- Joins the top of a forklift's middle mast section to the head plate that two lifting rams push up.
- Datum: the rails' top ends, their rear faces, and the mast's middle plane.
- The rails' outer channels begin 426 mm from the middle plane. The next section's rails pass at 442 mm.
- The head plate, 38.1 mm thick, lies on top. It has clearance holes for M16 screws of class 12.9, 60 mm long, at 150 and 400 mm on both sides of the middle and 31.75 mm behind the rails.
- Load: the rams lift with 79 kN in all, half on each side, 531 mm from the middle plane and 6.5 mm behind the rails' rear faces.
- A cross-tie lies 78 mm below the top. Behind the rails 135 mm is free.
- 60 a year, indoors.

The rams lift the plate, and this bar must pull the rails up with it. A sawn S355 flat bar of 63.5 x 50.8 mm does that without machining its faces. It is 876 mm long, so its ends overlap the rails' rear faces for welding and stay 4 mm clear of the next section.

Four M16 threads enter from the top, along the middle of the 63.5 mm width. The screws reach 22 mm into them. The threads are 30 mm deep, and the 50.8 mm height leaves solid steel below the drill's point.

Each ram pushes outboard of the screws. If the plate pries on the inner screw's line, the outer screw takes 39.5 x 381 / 250 = 60.2 kN. The ram also pushes 25 mm in front of the screws, so the plate pries on the bar's rear edge, 32 mm behind them, and adds 39.5 x 25.25 / 31.75 = 31.4 kN. Together that is 92 kN, or about 580 MPa, and class 12.9 is good for 970.

The outer screw sits only about 30 mm inboard of the weld, but the prying bends the bar between the inner screws with 39.5 x (531 - 432) = 3900 kN mm, or 3.9 kN m. That is 143 MPa, or about 180 MPa across the threaded holes. S355 of this thickness yields at 335 MPa, so the bar holds. The threads are made in a jig, and the bar is painted after welding.

The model, in build123d:

```python
"""Head bar. It lies along z, from its right end at z = 0; +y is up and +x is to the rear.

The rails' rear faces lie at x = -31.75, their top ends at y = 25.4, and the mast's middle plane at z = 437.9.
"""

from math import radians, tan
from build123d import *

T38 = 38.1
T51 = 50.8
PITCH = {3: 0.5, 4: 0.7, 5: 0.8, 6: 1, 8: 1.25, 10: 1.5, 12: 1.75, 16: 2, 20: 2.5}
EDGE_BREAK = 0.4
RIGHT = (0, 1, 0)
RAIL_D = 127
FLANGE = T38
INNER_X, INNER_Y, STAGGER_X, STAGGER_Y = 620, 372, 70, 54
MIDDLE_X = INNER_X + STAGGER_X
OUTER_Y = INNER_Y + 2 * STAGGER_Y
TIE_GAP = 4
HEAD_BAR = (63.5, T51)
HEAD_SCREWS = [(MIDDLE_X + RAIL_D + HEAD_BAR[0] / 2, y) for y in (-400, -150, 150, 400)]


def aim(point, way):
    """A place at the point, with its z along the way."""
    return Location(Plane(point, z_dir=way))


def rod(d, z0, z1, *places, mode=Mode.ADD):
    """Cylinders from z0 to z1, on the axis or at each place."""
    for place in places or [(0, 0)]:
        place = place if isinstance(place, Location) else Pos(*place)
        add(place * Solid.make_cylinder(d / 2, z1 - z0, Plane.XY.offset(z0)), mode=mode)


def bore(d, z0, z1, *places):
    rod(d, z0, z1, *places, mode=Mode.SUBTRACT)


def turned(*profile, at=(Location(),), mode=Mode.ADD):
    """Revolves (radius, z) corners about z."""
    body = Solid.revolve(Face(Wire.make_polygon([(r, 0, z) for r, z in profile])), 360, Axis.Z)
    add([place * body for place in at], mode=mode)


def drilled(d, depth, *places):
    """Blind holes with the drill's point, down from each place."""
    turned((0, 0), (d / 2, 0), (d / 2, -depth), (0, -depth - d / 2 * tan(radians(31))), at=places, mode=Mode.SUBTRACT)


def tapped(m, depth, *places):
    """Blind threads, down from each place; the tap drill goes three pitches further."""
    drilled(round(m - PITCH[m] + 0.01, 1), depth + 3 * PITCH[m], *places)
    bore(m, -depth, 0, *places)


def break_edges(faces, *rounds):
    """In the open part: breaks the outline, windows and slots of these faces, and their round holes of these diameters."""
    edges = [edge for face in faces for edge in face.edges() if not edge.is_closed or round(2 * edge.radius, 2) in rounds]
    chamfer([edge for edge in edges if edges.count(edge) == 1], EDGE_BREAK)


def plate_faces(plate):
    """The underside and the top of a flat plate, or the ends of a sawn length."""
    flats = plate.faces().filter_by(Plane.XY).group_by(Axis.Z)
    return flats[0] + flats[-1]


def bar(w, h, length):
    """A sawn flat bar along z."""
    with BuildPart() as piece:
        with BuildSketch():
            Rectangle(w, h)
        extrude(amount=length)
        break_edges(plate_faces(piece))
    return piece.part


MIDDLE_TIE_Y = OUTER_Y - FLANGE - TIE_GAP

with BuildPart() as head:
    add(bar(*HEAD_BAR, 2 * MIDDLE_TIE_Y))
    tapped(16, 30, *[aim((0, HEAD_BAR[1] / 2, MIDDLE_TIE_Y - y), RIGHT) for x, y in HEAD_SCREWS])

result = head.part
```
